When a cabinet's handle is padlocked, a lock pin enters the door plate. This plunger lies in the same hole, keeps it sealed to IP54, and turns the pin's push into a sideways shift of a latch plate.

Depths are from the door plate's face; sideways sizes from the hole's axis, plus toward the handle's.

- Hole: 5.5 mm at the face, 5.7 mm at 11.4 mm deep, where its boss ends. O-ring: 3 x 1.5 mm.
- Lock pin: 5 mm, comes in 7.9 mm.
- Latch plate: 12 to 14.4 mm deep. Its edge stands at -0.85 mm, bevelled 33° to the axis, and must move 3.5 mm to plus.
- Steel stirrup: flat face at -4.5 mm, and a 3.4 mm hole at 34.5 mm deep that seats a return spring, 3.4 mm inside and 17 mm long.

A thumb gives about 15 N (estimate). Annual quantity: 20,000.

Forces are small and everything slides, so I chose acetal. The body is 5.3 mm in a 5.5 mm hole, its top 0.1 mm below the face. The O-ring's groove is 3.15 mm across, which leaves the 1.5 mm cord about 1.2 mm. It sits near the top, so the ring is still in the hole after the 7.8 mm stroke.

A 33° wedge matches the latch plate's bevel and moves it 3.5 mm in 3.5 / tan 33° = 5.4 mm of stroke. After that the plate rests on the plunger's straight side and cannot push it back.

The wedge's notch leaves only 1.6 mm of the round body. A 4 mm wide rib on the back makes that 3.25 mm, slides on the stirrup against the side thrust, and stops on the hole's boss. A 3 mm tail guides the spring.

Moulded on its side and parted through the axis, it needs no slide for groove or notch.

The model, in CadQuery:

```python
"""Plunger. z = 0 is the door plate's back and z points to its face, at 16: depth = 16 - z. x = 0 is the hole's axis."""

from math import radians, tan
import cadquery as cq

PLATE_T = 16
LATCH_Z = 1.6
LATCH_T = 2.4
LATCH_FACE = LATCH_Z + LATCH_T
PLUNGER_D, PLUNGER_TOP, PLUNGER_STOP, PLUNGER_FOOT, PLUNGER_TAIL = 5.3, PLATE_T - 0.1, 4.6, -1.5, (3, 20)
PLUNGER_BACK, PLUNGER_W, PLUNGER_PLAY = 4.3, 4, 0.2
RING_Z = 14
RING_GROOVE = (3.15, 2)
WEDGE_RISE, WEDGE_ANGLE, WEDGE_LEAD = 3.5, 33, 0.8
LOCK_X = -18
LOCK_HOLE = 5.5
WEDGE_X = LOCK_X + PLUNGER_D / 2 - WEDGE_RISE


def make_ring(bore, outside, height):
    return cq.Workplane("XY").circle(outside / 2).circle(bore / 2).extrude(height)


r, notch = PLUNGER_D / 2, WEDGE_X - LOCK_X - PLUNGER_PLAY
start, ledge = LATCH_FACE - WEDGE_LEAD - PLUNGER_PLAY / 2, LATCH_Z - 2 * PLUNGER_PLAY

plunger = (
    cq.Workplane("XY", origin=(0, 0, PLUNGER_FOOT))
    .circle(r)
    .extrude(PLUNGER_TOP - PLUNGER_FOOT)
    .faces("<Z")
    .workplane()
    .circle(PLUNGER_TAIL[0] / 2)
    .extrude(PLUNGER_TAIL[1])
    .edges("<Z")
    .chamfer(0.5)
)
plunger = plunger.cut(
    make_ring(RING_GROOVE[0], LOCK_HOLE, RING_GROOVE[1]).translate((0, 0, RING_Z - RING_GROOVE[1] / 2))
)

# its back stops on the hole's boss, and slides on the steel stirrup
back = cq.Workplane("XY", origin=(-PLUNGER_BACK / 2, 0, PLUNGER_FOOT)).box(
    PLUNGER_BACK, PLUNGER_W, PLUNGER_STOP - PLUNGER_FOOT, centered=(True, True, False)
)
wedge = (
    cq.Workplane("XZ")
    .polyline([
        (notch, start),
        (notch, ledge),
        (2 * r, ledge),
        (2 * r, start + (2 * r - notch) / tan(radians(WEDGE_ANGLE))),
    ])
    .close()
    .extrude(PLUNGER_D, both=True)
)

result = plunger.union(back).cut(wedge)
```
